A prosthetic leg has a turning joint that is locked by a sprung catch. I need the cover over that catch, 1000 a year. It must keep catch and springs in place, keep dirt out, and come off for service.

Take the joint's axis as datum, with y toward the button and z = 0 at the floor of the cover's recess. The recess is 2 mm deep. It starts at y = 16.9, with its two corners there rounded to 1.4 mm, and ends in a nose of 10.7 mm radius centred at y = 21.2. Its sides are the tangents from that nose to a circle of 21.7 mm radius about the axis. A threaded ring, 40 mm across, stands in the middle, flush with the top.

The catch slides 4.4 mm along y, its top 0.16 mm below z = 0. The pocket for its springs is 15 mm wide and runs from y = 20.9 to y = 31, with corners of 1.3 mm radius. It is cut down from the cup's top, so its two outer corners lie open beyond the recess's nose. Round that nose the cup's top edge has 11.5 mm radius, about the same centre, and the cup widens to 12.4 mm at z = 0. Two M2 holes, 4.8 mm deep, stand at x = ±9.8, y = 20.9. Countersunk M2 x 6 screws are in stock. Rain and sweat reach the joint.

This is a flat plate with little load: it only stops the catch and its springs from rising. Stainless steel 304 stands rain and sweat. It is laser-cut from 2 mm sheet, which fills the recess and lies flush with ring and cup.

The outline follows the recess with 0.1 mm of room all round. The inner edge is an arc of 20.25 mm radius, so the threaded ring can be turned out without touching the lid. The outer corners of its two horns are rounded to 1.3 mm.

The recess's outline alone would leave the pocket's two outer corners open to dirt, by up to 1.2 mm. So the lid has an ear over each of them, out to x = ±7.4 and y = 30.9, with the ear's corner rounded to 1.2 mm, which leaves 0.1 mm to the pocket's wall. That corner reaches 11.7 mm from the nose's centre, 0.2 mm past the cup's top edge, so its upper edge is bevelled by 0.5 mm, which brings it back inside. The bevel is filed straight across the corner before the plate is tumbled.

Two 2.2 mm holes are countersunk to 4.5 mm, so the M2 heads sink flush under clothing. With 2 mm of lid, a 6 mm screw reaches 4 mm into the 4.8 mm thread and does not bottom. The plate is tumbled, which takes off the cut's burr above the sliding catch, and then blackened.

CAD program (OpenSCAD, mm):

```openscad
// Rotator lid. It shuts the catch and its springs in.

$fn = 192;
eps = 0.01;

SUNK_HEAD = 4.5;  // ISO 10642, M2
SCREW_HOLE = 2.2;
CUP_R = 22.5;
LOBE_SLIMMER = 11;
LID_THICK = 2;
LID_RIM = 0.9;
LID_START = 17;
LID_ROUND = 1.3;
LID_SCREW = [9.8, 20.9];
LID_EAR = [7.4, 30.9, 1.2];  // x, y and rounding of each ear's corner, 0.1 inside the wall of the catch's pocket
EAR_BEVEL = 0.5;  // it keeps the ear's corner inside the cup's top edge
RING_THREAD = 40;

LID_R = CUP_R - LID_RIM;
LID_LOBE = 10.2;

// A circle, and the tangents from it to a smaller one that stands out by lobe toward +y.
module teardrop(radius, lobe) {
    hull() {
        circle(radius);
        translate([0, LOBE_SLIMMER + lobe]) circle(radius - LOBE_SLIMMER);
    }
}

// The top of the button's lobe.
module lobe_outline() {
    offset(r = LID_ROUND) offset(delta = -LID_ROUND)
        intersection() {
            teardrop(LID_R, LID_LOBE);
            translate([-LID_R, LID_START]) square([2 * LID_R, LID_R]);
        }
}

module lid_outline() {
    difference() {
        lobe_outline();
        circle(RING_THREAD / 2 + 0.25);
    }
}

// Its two outer corners stand out beside the nose, as the ears.
module ear_strip() {
    hull() {
        translate([-LID_EAR[0], LID_SCREW[1]]) square([2 * LID_EAR[0], 1]);
        for (way = [-1, 1])
            translate([way * (LID_EAR[0] - LID_EAR[2]), LID_EAR[1] - LID_EAR[2]])
                circle(LID_EAR[2]);
    }
}

// The bevel, straight across each ear's corner.
module ear_bevel(way) {
    inset = LID_EAR[2] * (1 - cos(45));
    size = 5;
    translate([way * (LID_EAR[0] - inset), LID_EAR[1] - inset, LID_THICK - EAR_BEVEL])
        rotate([0, 45, 90 - way * 45])
            translate([-size / 2, -size / 2, 0]) cube(size);
}

// A countersunk screw hole, open at both faces of the lid.
module countersunk() {
    r = SCREW_HOLE / 2;
    sink = SUNK_HEAD / 2 - r;
    translate([0, 0, -eps]) cylinder(r = r, h = LID_THICK + 2 * eps);
    translate([0, 0, LID_THICK - sink])
        cylinder(r1 = r, r2 = SUNK_HEAD / 2 + eps, h = sink + eps);
}

difference() {
    linear_extrude(LID_THICK) {
        lid_outline();
        ear_strip();
    }
    for (way = [-1, 1]) {
        ear_bevel(way);
        translate([way * LID_SCREW[0], LID_SCREW[1], 0]) countersunk();
    }
}
```
